The fin hangs a 25 kg ballast bulb under a small boat and must slip through the water easily. Datum: its upper end, which bears on the floor of a socket in the root plate. The socket is 50 mm deep and will be milled to your section, with 0.5 mm of epoxy all round. Two M10 screws come down through the plate, 38 mm apart fore and aft, with 18 mm of thread to spare. The bulb's flat seat lies 969 mm below the datum and is 36 mm wide; two M10 screws come up through it in line with the upper pair, with about 21 mm of thread to spare. The bulb's centre is 53 mm below its seat. The worst single load is the boat lying on its side. Storm rolling adds up to about 170 N m each way at the socket's mouth, some ten million times a year, in seawater. Thirty a year.

On its side, the boat loads the fin with about 267 N m at the socket's mouth. A foil of 160 mm chord and 26 mm thickness has a section modulus near 9,080 mm³, so it sees 29 MPa. Storm rolling gives a range of about 37 MPa, an estimate still to be tested. That is near what aluminium bears in seawater, so I want no weld and no cross hole anywhere along it.

An extruded 6061-T6 section gives the foil its shape for the whole length and only needs sawing and tapping. It has an elliptic nose, its thickest place 48 mm from the leading edge, and a 2 mm tail.

The screw holes are part of the section: two cores of 8.5 mm, 26 and 64 mm from the leading edge, where the foil is thick. They are tapped M10, 32 mm deep, at both ends. A third hole of 12.5 mm runs through at 104 mm. It stays empty in the fin: the propeller pod's strut is sawn from the same section, and there it carries the motor's leads.

The model, in OpenSCAD:

```openscad
// Keel fin, drawn upward from its lower end at z = 0; the datum, its upper end, lies at z = 969. Its screw ports are tapped at both ends.

$fn = 96;
eps = 0.01;

HULL_T = 5;
FLOOR_Z = 1095;
KEEL_PLATE_T = 12;
// extruded foil: screw ports and cable way, from the leading edge
CHORD = 160;
FOIL_T = 26;
PORTS = [26, 64];
WAY_AT = 104;
WAY_D = 12.5;
PORT_THREAD = 10;
PORT_DEPTH = 32;
BULB_D = 112;
BULB_FLAT = 53;
FIN_FOOT_Z = BULB_D / 2 + BULB_FLAT;
KEEL_ROOT_Z = FLOOR_Z - HULL_T - KEEL_PLATE_T;
THICKEST = 0.3;  // of a foil's chord, from the leading edge
PITCH = 1.5;  // of the port thread

PORT_YS = [for (p = PORTS) p - CHORD / 2];
WAY_Y = WAY_AT - CHORD / 2;
FIN_L = KEEL_ROOT_Z - FIN_FOOT_Z;

// An elliptic nose and two arcs; the leading edge points to -y and the thickest place lies at the origin.
module foil(chord, thickness, tail = 2) {
    nose = THICKEST * chord;
    run = chord - nose;
    inset = (thickness - tail) / 2;
    r = (run * run + inset * inset) / (2 * inset);  // arcs start parallel to the chord
    sweep = asin(run / r);
    steps = 32;
    side = [for (i = [1:steps])
        let (a = sweep * i / steps)
        [thickness / 2 - r * (1 - cos(a)), r * sin(a)]];

    polygon(concat(
        [for (i = [0:$fn]) let (a = 180 + 180 * i / $fn) [thickness / 2 * cos(a), nose * sin(a)]],
        side,
        [for (i = [steps - 1:-1:0]) [-side[i][0], side[i][1]]]
    ));
}

// The section that fin and strut are sawn from, about the middle of its chord.
module extrusion() {
    difference() {
        translate([0, (THICKEST - 0.5) * CHORD]) foil(CHORD, FOIL_T);
        for (y = PORT_YS)
            translate([0, y]) circle(d = PORT_THREAD - PITCH);
        translate([0, WAY_Y]) circle(d = WAY_D);
    }
}

module fin() {
    difference() {
        linear_extrude(FIN_L) extrusion();
        for (y = PORT_YS, z = [-eps, FIN_L - PORT_DEPTH])
            translate([0, y, z]) cylinder(d = PORT_THREAD, h = PORT_DEPTH + eps);
    }
}

fin();
```
